This is the turning, work-holding member of a small rotary table. It needs a face at least 90 mm across for DIN 508 T-nuts M6 x 8, centring aids and a rim scale.

Datum: its axis, in the top face of the housing, z up. The housing supports it out to radius 50 and has a 60 H7 bore. Below z -11 sits a worm wheel with a 20 mm bore, down to z -28, driven by a 6 x 6 x 14 key centred at z -20. A 6002 bearing (15 mm bore) lies from z -30.2 to -39.2. A 5 mm retainer disc under it is pulled up by an M6 x 16 screw, which a 6 mm long M6 jam screw locks from above, by a key down the centre. A 4.8 mm lock pad presses inwards at z -6.

Loads are 300 N and 5 N m, in coolant. Make 3,000 yearly.

Table and spindle are one iron casting, so the journal and the resting face can be turned in one chucking and run true to each other. The top is ground. The housing's bore has no chamfer: in a plain corner between journal and resting face, the radius that a turning tool leaves, often 0.4 mm, would meet the bore's edge, with 0.025 mm of play, and hold the table off the housing. So the journal has an undercut 1 mm wide and 0.5 mm deep against the resting face, where such a radius ends 0.1 mm inside the journal's surface.

The disc is 100 mm across and 17 mm thick. Two crossing slots give four arms, with 8.1 mm throats. They are 13 mm deep and leave a 4 mm floor, which the housing supports. They run out at the rim, so the T-cutter enters freely. Five vee rings and a 6 mm centre hole help to centre work; 72 rim flutes mark every 5 degrees.

The spindle steps from 59.95 to 19.99 and 14.99 mm. It ends at z -38.5, 0.7 mm short of the bearing's lower face, so the retainer pulls on the bearing and not on the spindle. The M6 thread opens into the centre hole for the jam screw's key.

The lock pad works in a groove 1 mm deep, which keeps bruises off the journal. Its 45 degree flanks push the pad back when the table is lifted out.

The part in CadQuery (millimetres):

```python
"""Table."""

import math
import cadquery as cq

PUSH_FIT = 0.01
CHAMFER = 0.5
PITCH = {3: 0.5, 4: 0.7, 5: 0.8, 6: 1, 8: 1.25, 10: 1.5, 12: 1}  # ISO threads, coarse but for M12, with their drills
TAP_DRILL = {3: 2.5, 4: 3.3, 5: 4.2, 6: 5, 8: 6.8, 12: 11}
DRILL_POINT = 140
TICK_D, TICK_DEEP, TICK_LONG, TICK_SHORT = 1, 0.15, 5.5, 3.5  # ticks on the rim are round flutes
BODY_H = 45
RECESS_DEEP = 9
TABLE_D = 100
TABLE_H = 17
RIM_TICKS = 72
THROAT, UNDERCUT_W, UNDERCUT_H, SLOT_DEEP, SLOT_CHAMFER = 8.1, 14.5, 6.5, 13, 1.2  # takes DIN 508 T-nuts M6 x 8
RING_D, RING_STEP, RINGS, RING_DEEP, CENTRE_D = 27.5, 15, 5, 1, 6
CENTRE_DEEP, JOURNAL_D, JOURNAL_L, JOURNAL_PLAY = 12, 60, 11, 0.05
GROOVE_W, GROOVE_DEEP = 4.2, 1  # its 45 degree flanks push the lock pad back when the table is lifted out
RELIEF_W, RELIEF_DEEP = 1, 0.5  # undercut that keeps the tool's radius off the edge of the housing's bore
SEAT_D, KEY_W, KEY_L, KEY_DEEP, KEY_Z = 20, 6, 14, 3.5, -20  # DIN 6885 key
SPIGOT_D = 15
SNAP_RING_Z = 3.2
RETAINER_T = 5
RETAINER_M = 6
RETAINER_SCREW_L = 16
DRAW_GAP, JAM_L = 0.7, 6  # the retainer stands clear of the spindle and draws the table down on the body
WHEEL_W = 10
WORM_Z = -23
LOCK_Z = -6
BEARING_Z = RECESS_DEEP - BODY_H - SNAP_RING_Z
SPINDLE_L, SEAT_END = -BEARING_Z - DRAW_GAP, WORM_Z - WHEEL_W / 2 - 1
RING_RADII = [(RING_D + k * RING_STEP) / 2 for k in range(RINGS)]
RETAINER_IN = RETAINER_SCREW_L - RETAINER_T - DRAW_GAP
SPINDLE_THREAD_L = RETAINER_IN + JAM_L + 4 * PITCH[RETAINER_M]

KEY_SEAT = cq.Plane(origin=(SEAT_D / 2 - KEY_DEEP, 0, KEY_Z), xDir=(0, 0, 1), normal=(1, 0, 0))


def vee(r, z, deep):
    """Corners of a vee groove at radius r in the face z, from the outside in."""
    return [(r + deep, z), (r, z - deep), (r - deep, z)]


spigot_r = (SPIGOT_D - PUSH_FIT) / 2
seat_r = (SEAT_D - PUSH_FIT) / 2
journal_r = (JOURNAL_D - JOURNAL_PLAY) / 2
rim_r = TABLE_D / 2

rings = [corner for r in RING_RADII[::-1] for corner in vee(r, TABLE_H, RING_DEEP)]
lock_groove = [
    (journal_r, LOCK_Z - GROOVE_W / 2 - GROOVE_DEEP),
    (journal_r - GROOVE_DEEP, LOCK_Z - GROOVE_W / 2),
    (journal_r - GROOVE_DEEP, LOCK_Z + GROOVE_W / 2),
    (journal_r, LOCK_Z + GROOVE_W / 2 + GROOVE_DEEP),
]
profile = [
    (0, -SPINDLE_L),
    (spigot_r - CHAMFER, -SPINDLE_L),
    (spigot_r, -SPINDLE_L + CHAMFER),
    (spigot_r, SEAT_END),
    (seat_r - CHAMFER, SEAT_END),
    (seat_r, SEAT_END + CHAMFER),
    (seat_r, -JOURNAL_L),
    (journal_r - CHAMFER, -JOURNAL_L),
    (journal_r, -JOURNAL_L + CHAMFER),
    *lock_groove,
    (journal_r, -RELIEF_W),
    (journal_r - RELIEF_DEEP, -RELIEF_W),
    (journal_r - RELIEF_DEEP, 0),
    (rim_r - CHAMFER, 0),
    (rim_r, CHAMFER),
    (rim_r, TABLE_H - CHAMFER),
    (rim_r - CHAMFER, TABLE_H),
    *rings,
    (0, TABLE_H),
]
table = cq.Workplane("XZ").polyline(profile).close().revolve(360, (0, 0, 0), (0, 1, 0))

floor, lip = TABLE_H - SLOT_DEEP, TABLE_H - SLOT_DEEP + UNDERCUT_H
side = [
    (UNDERCUT_W / 2, floor),
    (UNDERCUT_W / 2, lip),
    (THROAT / 2, lip),
    (THROAT / 2, TABLE_H - SLOT_CHAMFER),
    (THROAT / 2 + SLOT_CHAMFER, TABLE_H),
]
slot = side + [(-x, z) for x, z in side[::-1]]
for plane in ("XZ", "YZ"):
    table = table.cut(cq.Workplane(plane).polyline(slot).close().extrude(TABLE_D, both=True))

# A blind hole, whose pilot drill goes on beyond it
pilot_r = (CENTRE_D - 0.2) / 2
pilot_end = -CENTRE_DEEP - 2
centre_hole = (
    cq.Workplane("XZ", origin=(0, 0, floor))
    .polyline([
        (0, pilot_end - pilot_r / math.tan(math.radians(DRILL_POINT / 2))),
        (pilot_r, pilot_end),
        (pilot_r, -CENTRE_DEEP),
        (CENTRE_D / 2, -CENTRE_DEEP),
        (CENTRE_D / 2, 0),
        (0, 0),
    ])
    .close()
    .revolve(360, (0, 0, 0), (0, 1, 0))
)
table = table.cut(centre_hole)

table = (
    table.faces("<Z")
    .workplane(origin=(0, 0, 0))
    .cboreHole(TAP_DRILL[RETAINER_M], RETAINER_M, SPINDLE_THREAD_L)  # open to the centre hole, for the jam screw's key
)

table = table.cut(cq.Workplane(KEY_SEAT).slot2D(KEY_L, KEY_W).extrude(KEY_W))

# Long and short ticks take turns round the rim
for start, length in ((0, TICK_LONG), (360 / RIM_TICKS, TICK_SHORT)):
    flutes = (
        cq.Workplane("XY")
        .polarArray((TABLE_D + TICK_D) / 2 - TICK_DEEP, start, 360, RIM_TICKS // 2)
        .circle(TICK_D / 2)
        .extrude(length)
    )
    table = table.cut(flutes)

result = table
```
